We need a long-stroke vacuum cup, in one piece, that pulls eggs out of deep trays.

The fitting has a flat collar, which is the datum. A 6 mm stem runs 9.2 mm down from it and ends in a rounded barb, 7.5 mm across and 3 mm long. Fittings stand 48 mm apart with a cup on each, and 5 mm must stay free between cups. The free length may be 85 mm.

At 0.3 bar of vacuum the egg must rise at least 30 mm without swaying and without reaching the barb. Its tip has a radius of about 20 mm and it may lean 10°. The hold is 2.2 N, safety included, and 0.45 bar must do no harm. Air must still pass when the cup is fully closed.

Food contact, ozone and a 60 °C daily wash apply. Make it for 50,000 pieces a year.

A stack of seven small folds could give 30 mm, but the egg would sway on it. Two bulbs nest instead: the lower, 35 mm outside, is drawn into the upper, 35.6 mm inside. The rolling walls are 1.5 mm thick, while the upper bulb and cone are about 3 mm and stay as a guide. Six ribs in the cone, 2 mm wide, stop the folds and leave air between them. I expect about 38 mm of draw, to be tested; a medium shell then stays 16 mm below the barb.

The upper bulb is 41 mm across, 41.2 mm over the seams, so neighbours stand 6.8 mm apart. The lip is 36 mm with a bead. Even the 13 mm throat would hold 4.0 N.

The 5.3 mm bore stretches 13% over the stem, and the barb bears on the shoulder behind it.

It is compression moulded in silicone, 40 Shore A. The throat must stretch 174% to release the core, so the grade is a high-tear one.

The part in CadQuery (millimetres):

```python
"""Red cup. It stands on its lip at z = 0; the fitting's collar, the datum, lies on the neck's face at z = 75. A bend is (diameter, height, radius)."""

import math
import cadquery as cq

BORE_LEAD = 0.5  # lead-in: each mouth is wider than its stem
SEAM_WIDTH, SEAM_HEIGHT = 0.3, 0.1  # where the mould's two plates meet
BARB_D = 7.5
POCKET_D = BARB_D + 1.5  # room round the barb
RED_HEIGHT = 75
RED_NECK_D, RED_NECK_EDGE = 16.4, 0.5
RED_NECK_BLEND = (17.4, 72.5, 20)
RED_BULB = (41, 47, 7.5)
RED_WAIST = (22, 37, 0.8)  # under a flat flank, which turns inside out before the bulbs can go oval
RED_LOWER_BULB = (35, 24.5, 6.5)
RED_THROAT = (16, 15.2, 0.8)
RED_FLARE_D, RED_FLARE_Z = 24.8, 6.5
RED_LIP_D = 36
RED_BEAD_WIDTH, RED_BEAD_HEIGHT, RED_BEAD_EDGE = 1, 1.4, 0.5
RED_BORE_D = 5.3  # stretches 13% over a 6 mm stem
RED_BORE_LENGTH = 9.2
RED_SHOULDER_D = 11  # the barb bears on this face
RED_WALL = 1.5  # of the throat, lower bulb and waist, which roll up into the upper bulb
RED_INNER_BULB = (35.6, 46.4, 4.5)  # leaves a stiff crest and cone, about 3 mm thick
RIB_COUNT, RIB_WIDTH, RIB_EDGE = 6, 2, 0.8  # stop the nested folds, which then carry the cone, and leave the air a way past them
RIB_KNEE_D, RIB_KNEE_Z, RIB_KNEE_R = 25, 52, 6  # where a rib stands deepest and turns out to the crest


def crest(d, z, radius):
    """A bend that bulges outward, as (distance of its centre from the axis, height, signed radius)."""
    return d / 2 - radius, z, radius


def waist(d, z, radius):
    """A bend that is drawn inward."""
    return d / 2 + radius, z, -radius


def corner(d, z):
    return d / 2, z, 0


def grown(bend, by):
    """The bend about the same centre, so much further out."""
    return bend[0], bend[1], bend[2] + by


def narrowed(bend, by):
    """The same bend, so much nearer the axis."""
    return bend[0] - by, bend[1], bend[2]


def flank(lower, upper):
    """The two ends of the straight line that is tangent to both bends."""
    (r0, z0, radius0), (r1, z1, radius1) = lower, upper
    way = math.atan2(z1 - z0, r1 - r0) - math.asin((radius1 - radius0) / math.hypot(r1 - r0, z1 - z0))
    x, z = math.sin(way), -math.cos(way)
    return (r0 + x * radius0, z0 + z * radius0), (r1 + x * radius1, z1 + z * radius1)


def half_section(*bends):
    """Flanks and tangent arcs through the bends from bottom to top, closed along the axis."""
    flanks = [flank(lower, upper) for lower, upper in zip(bends, bends[1:])]
    bottom, top = flanks[0][0], flanks[-1][1]
    section = cq.Workplane("XZ").moveTo(0, bottom[1]).lineTo(*bottom)
    for (start, end), (_, _, radius) in zip(flanks, bends):
        if radius:
            section = section.tangentArcPoint(start, relative=False)
        section = section.lineTo(*end)
    return section.lineTo(0, top[1]).close()


def seam(ridge):
    """The line that the mould's plates leave down both sides of a cup."""
    return ridge.extrude(SEAM_WIDTH / 2, both=True).mirror("YZ", union=True)


def red_rib():
    """A round-edged blade from the shoulder down the upper cone into the bulb's crest; what lies in the chamber is the rib."""
    inner_d, crest_z, _ = RED_INNER_BULB
    top = cq.Vector(POCKET_D / 2, shoulder_z)
    knee = cq.Vector(RIB_KNEE_D / 2, RIB_KNEE_Z)
    foot = cq.Vector(inner_d / 2, crest_z)
    start = top + (top - knee).normalized() * RIB_WIDTH
    end = foot + (foot - knee).normalized() * RIB_WIDTH
    return (
        cq.Workplane("XZ")
        .polyline([
            (start.x, start.y), (knee.x, knee.y), (end.x, end.y),
            (RED_BULB[0], end.y), (RED_BULB[0], start.y),
        ])
        .close()
        .extrude(RIB_WIDTH / 2, both=True)
        .edges(cq.selectors.NearestToPointSelector((knee.x, 0, knee.y)))
        .fillet(RIB_KNEE_R)
        .edges("not |Y")
        .filter(lambda e: e.Center().x < inner_d / 2)
        .fillet(RIB_EDGE)
    )


shoulder_z = RED_HEIGHT - RED_BORE_LENGTH
mouth_d = RED_LIP_D - 2 * RED_BEAD_WIDTH
mouth, bead_root = corner(mouth_d, 0), corner(mouth_d, RED_BEAD_HEIGHT)
bead = [crest(RED_LIP_D, z, RED_BEAD_EDGE) for z in (RED_BEAD_EDGE, RED_BEAD_HEIGHT - RED_BEAD_EDGE)]
flare = corner(RED_FLARE_D, RED_FLARE_Z)
lower_folds = [waist(*RED_THROAT), crest(*RED_LOWER_BULB), waist(*RED_WAIST)]
bulb = crest(*RED_BULB)
neck = [waist(*RED_NECK_BLEND), crest(RED_NECK_D, RED_HEIGHT - RED_NECK_EDGE, RED_NECK_EDGE)]

skin = half_section(mouth, *bead, bead_root, flare, *lower_folds, bulb, *neck, corner(RED_BORE_D, RED_HEIGHT))
inside = half_section(
    mouth, narrowed(flare, RED_WALL), *(grown(b, -RED_WALL) for b in lower_folds),
    crest(*RED_INNER_BULB), corner(RED_SHOULDER_D, shoulder_z),
)
ridge = half_section(
    bead_root, narrowed(flare, -SEAM_HEIGHT), *(grown(b, SEAM_HEIGHT) for b in (*lower_folds, bulb, *neck)),
    corner(RED_BORE_D, RED_HEIGHT + SEAM_HEIGHT),
)
rib = red_rib()

chamber = inside.revolve(360, (0, 0, 0), (0, 1, 0))
for i in range(RIB_COUNT):
    chamber = chamber.cut(rib.rotate((0, 0, 0), (0, 0, 1), (i + 0.5) * 360 / RIB_COUNT))

# the bore and its lead-in, on up through the seam
bore_r = RED_BORE_D / 2
bore_top = RED_HEIGHT + 2 * SEAM_HEIGHT
bore = (
    cq.Workplane("XZ")
    .polyline([
        (0, shoulder_z), (bore_r, shoulder_z), (bore_r, RED_HEIGHT - BORE_LEAD),
        (bore_r + BORE_LEAD, RED_HEIGHT), (bore_r + BORE_LEAD, bore_top), (0, bore_top),
    ])
    .close()
    .revolve(360, (0, 0, 0), (0, 1, 0))
)

result = (
    skin.revolve(360, (0, 0, 0), (0, 1, 0))
    .union(seam(ridge))
    .cut(chamber)
    .cut(bore)
)
```
